- Links a pedal arm to the M20 pull rod that clamps a sheet-metal brake. Pull: 14.5 kN, with 3.6 kN of side thrust.
- Datum: the axis of the 20 mm pin in the arm's eye, jaw shut. The arm is 20 mm thick, its eye has a 20 mm radius, and it swings 38°.
- The rod rises vertically, 23 mm ahead of the datum.
- A fixed 30 mm cross pin, 13 mm ahead and 92 mm above, must guide the part and take the side thrust. The part rises 48 mm from here, and needs a few millimetres to spare at both ends.
- A return spring hangs 52.5 mm ahead of the datum, from a shoulder screw (8 x 16, M6 thread) 154 mm up. It pulls down with 360 N.
- Room: 46 mm wide between bosses; 70 mm ahead and 58 mm behind.
- 1,000 a year.

Three things sit at different distances from the pin: rod, guide and spring. A block milled from 60 x 40 mm S355 flat bar, 250 mm long, takes them all without a weld.

At the foot a fork 21 mm wide takes the arm, with 0.5 mm on each side, and clears its eye by 1 mm. The weakest place is the 10 mm of metal under the pin hole. Two tines of 9.5 mm give four shear planes, 380 mm², so 15 kN makes 39 N/mm².

The guide is a slot 30.4 mm wide and 87 mm long. It leaves 2.8 mm beyond the shut position and 5.8 mm beyond the open one. The full 40 mm thickness bears on the pin, and the two webs beside the slot carry the pull at 12 N/mm² on average.

The M20 thread goes 34 mm down from the top and ends well above the slot. The spring screw's M6 thread is in the front face, between the two.

CAD program (CadQuery, mm):

```python
"""Clevis, about the pin in the arm's eye; x runs to the rear and y up. Its slot rides on the fixed cross pin, and takes the side thrust."""

import cadquery as cq

LIFT = 48
PITCH = {6: 1, 8: 1.25, 10: 1.5, 12: 1.75, 16: 2, 20: 2.5}
HOOK_THREAD_D = 6
HOOK_THREAD = 11
GUIDE_PIN = (88, 252)  # the cross pin, rearward and up in the machine, as are KNEE_Y and KNEE_Z of the arm's pin
GUIDE_D = 30
ROD_Y = 78
ROD_D = 20
KNEE_Y, KNEE_Z = 101, 160
ARM_R = 20
LEVER_PIN_D = 20
CLEVIS_Y = 62  # its front, in the machine
CLEVIS_W, CLEVIS_T, CLEVIS_UP, CLEVIS_CORNER, CLEVIS_THREAD, FORK_W, FORK_UP = 60, 40, 230, 8, 34, 21, 21
GUIDE_SLOT_W, OVERTRAVEL, BUFFER_STROKE = GUIDE_D + 0.4, 3, 6
GUIDE_SLOT_L = OVERTRAVEL + GUIDE_D + LIFT + BUFFER_STROKE
GUIDE_SLOT = (GUIDE_PIN[0] - KNEE_Y, GUIDE_PIN[1] - KNEE_Z + (OVERTRAVEL - LIFT - BUFFER_STROKE) / 2)
CLEVIS_FRONT = CLEVIS_Y - KNEE_Y
CLEVIS_ROD = ROD_Y - KNEE_Y
CLEVIS_HOOK_Z = 314
HOOK_TAPPED = HOOK_THREAD + 2


def tapped_hole(mouth, d, depth, pitch=None):
    """A blind thread along the normal of the workplane at its mouth, drilled three pitches deeper."""
    pitch = pitch or PITCH[d]
    thread = mouth.circle(d / 2).extrude(depth)
    drilling = mouth.circle(round(d - pitch, 1) / 2).extrude(depth + 3 * pitch)
    return thread.union(drilling)


clevis = (
    cq.Workplane("XY", origin=(CLEVIS_FRONT, -ARM_R, 0))
    .box(CLEVIS_W, CLEVIS_UP + ARM_R, CLEVIS_T, centered=(False, False, True))
    .edges("|Z")
    .edges("<Y")
    .chamfer(CLEVIS_CORNER)
)
openings = (
    cq.Workplane("XY")
    .circle(LEVER_PIN_D / 2)
    .moveTo(*GUIDE_SLOT)
    .slot2D(GUIDE_SLOT_L, GUIDE_SLOT_W, 90)
    .extrude(CLEVIS_T / 2, both=True)
)
fork = cq.Workplane("XY").box(2 * CLEVIS_W, 2 * FORK_UP, FORK_W)
rod_hole = tapped_hole(cq.Workplane("XZ", origin=(CLEVIS_ROD, CLEVIS_UP, 0)), ROD_D, CLEVIS_THREAD)
hook_hole = tapped_hole(
    cq.Workplane("YZ", origin=(CLEVIS_FRONT, CLEVIS_HOOK_Z - KNEE_Z, 0)), HOOK_THREAD_D, HOOK_TAPPED
)

result = clevis.cut(openings).cut(fork).cut(rod_hole).cut(hook_hole)
```
